Four of these carry a small tube holder on the bench and guide it into its stand, so 1,600 are needed a year. Measured from the holder's underside, the upper end fits a blind socket 6.5 mm across and 7 mm deep with a 0.3 mm corner radius, and tubes hang 42.5 mm down and must stay clear of the bench; the stand is 53 mm high, with through bores of 7 mm in the top 8 mm, 7.5 mm below, and an 8 mm countersunk mouth. Expect a 50 N sideways knock at the foot, soapy water, splashes of 70% ethanol, and small magnets 20 mm away that must not pull on it.

The foot's position comes first: 52 mm below the holder keeps the tubes 9.5 mm off the bench and still ends 1 mm short of the stand's underside.

At 6.5 mm diameter the shank has 0.5 mm of play in the 7 mm bore. The knock bends it with 50 × 52 = 2600 N mm, which is 98 MPa at the socket's mouth. Polycarbonate would yield; stainless steel 316 has about 200 MPa, stands the washes and is practically non-magnetic. A round piece like this is turned from bar.

The last 6 mm taper to 4.2 mm, so the tip finds the countersunk mouth when nearly 2 mm off centre.

The root is 6.47 mm, close enough in its socket to set the leg square and take side loads off the glue. A groove 1.5 mm wide and 0.3 mm deep keys the epoxy, and a 0.3 mm chamfer clears the socket's round corner.

The part in build123d (millimetres):

```python
"""Leg. The leg leaves the holder's underside at z = 0, tip down."""

from build123d import *

LEG_D, LEG_L, TIP_D, TIP_L = 6.5, 52, 4.2, 6
SOCKET_DEPTH = 7
LEG_LEAD = 0.3
ROOT_D = LEG_D - 0.03  # a close fit, which sets the leg square and takes a knock off the glue
KEY_W, KEY_DEPTH = 1.5, 0.3  # groove that keys the glue

with BuildPart() as leg:
    with BuildSketch(Plane.XZ):
        Polygon((0, -LEG_L), (TIP_D / 2, -LEG_L), (LEG_D / 2, TIP_L - LEG_L),
                (LEG_D / 2, 0), (ROOT_D / 2, 0), (ROOT_D / 2, SOCKET_DEPTH), (0, SOCKET_DEPTH), align=None)
        with Locations((ROOT_D / 2, SOCKET_DEPTH / 2)):
            Rectangle(2 * KEY_DEPTH, KEY_W, mode=Mode.SUBTRACT)
    revolve(axis=Axis.Z)
    chamfer(leg.edges().filter_by(GeomType.CIRCLE).sort_by(Axis.Z)[-1], LEG_LEAD)

result = leg.part
```
